A spring balancer on a palletizing robot has an iron barrel whose rear end needs closing against feed dust and fingers. The end is a flat round face 145 mm across with a central opening of 100 mm, and it has four M6 threads on a 122 mm circle, at 45° to the barrel's cross axis. Inside, a 30 mm screw head on the same centre comes within 3.9 mm of the plane of that face; the springs never load the closure, but that screw holds them compressed, at 3.8 to 12.5 kN. At the other end a 40 mm rod slides 248 mm in or out in about 0.7 s, and the air it displaces must pass here. We need 300 a year, and fitters will remove it for inspection.

With only 3.9 mm behind the joint face, nothing may project inward, so the cover is a flat disc. I cut it by laser from 3 mm S235 sheet: no bending, no tooling, and stiff enough to handle since it carries no spring load.

At 140 mm across it stays inside the 145 mm face and overlaps the opening by 20 mm all round. Four 6.6 mm holes on the 122 mm circle take the M6 screws and leave 5.7 mm of metal to the rim.

A 4 mm hole in the middle is the vent. The rod displaces 1,257 mm² x 248 mm = 0.31 litre, which in 0.7 s means about 35 m/s through the hole. That is a pressure of the order of 1 kPa, or some 8 N on the opening. A larger vent would admit more dust. This one has no filter, so fine dust can still enter.

A fitter who takes a plain cover off and undoes the screw behind it can release up to 12.5 kN of spring force, and the screw may fly out through the opening. So the outer face carries a label of 60 x 25 mm: "Loaded springs. Do not undo the screw inside." It is printed polyester under a clear film, to last, and is stuck on after painting. It sits long side level, centred 30 mm above the vent and midway between two screws, which leaves 15.5 mm to the vent and 8 mm to the screw heads. The disc fits either way round, so it must go back with the label outward and upright.

The model, in FreeCAD:

```python
"""Barrel cover."""

import math
import FreeCAD as App
import Part
from FreeCAD import Vector


def polar(radius, angle, centre=(0, 0)):
    return centre[0] + radius * math.cos(math.radians(angle)), centre[1] + radius * math.sin(math.radians(angle))


def ring(count, across, start=0):
    """Points spaced evenly on a circle."""
    return [polar(across / 2, start + 360 * k / count) for k in range(count)]


CLEARANCE = {3: 3.4, 4: 4.5, 5: 5.5, 6: 6.6, 8: 9, 10: 11, 12: 13.5, 16: 17.5, 20: 22}
END_COVER = 140
END_T = 3
END_SCREWS = ring(4, 122, 45)


def plate(outline, thick, holes=()):
    """A flat blank with round holes (diameter, points)."""
    blank = Part.makeCylinder(outline / 2, thick)
    drills = [Part.makeCylinder(d / 2, thick + 2, Vector(x, y, -1)) for d, points in holes for x, y in points]
    return blank.cut(drills) if drills else blank


# The warning label, 60 x 25, is stuck on the outer face (z = END_T), centred on (0, 30) with its long side along x
cover = plate(END_COVER, END_T, [(CLEARANCE[6], END_SCREWS), (4, [(0, 0)])])  # the middle hole is the barrel's vent

result = cover
Part.show(result)
```
